- Covers the foot of a post on a poolside caddy, where the post enters its socket and a screw holds it. The owner must be able to reach the screw with the post in place.
- Datum: the post's axis, and the flat deck round it as height 0.
- Post: tube 31.75 mm across, plain for more than 500 mm above the deck.
- Socket: 38.4 mm across, standing 13 mm above the deck.
- Screw: on one side, at height 7; its head is 8 mm across and reaches 22.6 mm from the axis.
- A wall of the caddy stands 31 mm from the axis on one side.
- It carries nothing but itself. Sun, rain and pool water.
- 60,000 a year.

The screw must stay reachable, so the collar has no fixing of its own. It lies on the deck by its weight and slides up the post.

The bore is 32.35 mm, 0.3 mm clear of the post all round, and guides on a short land at the top. Below it the collar opens to 51.6 mm across, which leaves almost 3 mm beyond the screw's head. The ceiling is at 13.7 mm, 0.7 mm over the socket, so the rim rests on the deck and not on the socket. Outside, 57 mm across leaves 2.5 mm to the caddy's wall.

PP stands pool water and is cheap, but plain PP turns brittle in the sun, so the grade must be UV-stabilised. Walls are about 2.7 mm throughout. The shape is a plain turned cup with tapered sides, so it moulds in two plates without slides.

The part in build123d (millimetres):

```python
"""Post collar. Lies by its weight over the post's socket, and slides up the post to uncover the screw."""

from build123d import *

CADDY_POST_D = 31.75
ADD = Mode.ADD


def outline(points, r=0, grow=0):
    """A polygon with its corners rounded by r, grown outward."""
    anticlockwise = sum(a[0] * b[1] - a[1] * b[0] for a, b in zip(points, [*points[1:], points[0]])) > 0
    with BuildSketch() as plan:
        with BuildLine():
            Polyline(*(points if anticlockwise else points[::-1]), close=True)
        make_face()
        if grow:
            offset(amount=grow, kind=Kind.INTERSECTION)
        if r:
            fillet(plan.vertices(), r)
    return plan.sketch


def turned(profile, mode=ADD):
    """Revolves a closed profile of (radius, z) about z."""
    revolve(Plane.XZ.location * outline(profile), Axis.Z, mode=mode)


bore = CADDY_POST_D / 2 + 0.3
with BuildPart() as collar:
    turned([(28.5, 0), (28, 13), (25, 16.5), (bore + 0.5, 16.5), (bore, 16), (bore, 13.7), (23.6, 13.7), (25.4, 11.6), (25.8, 0)])

result = collar.part
```
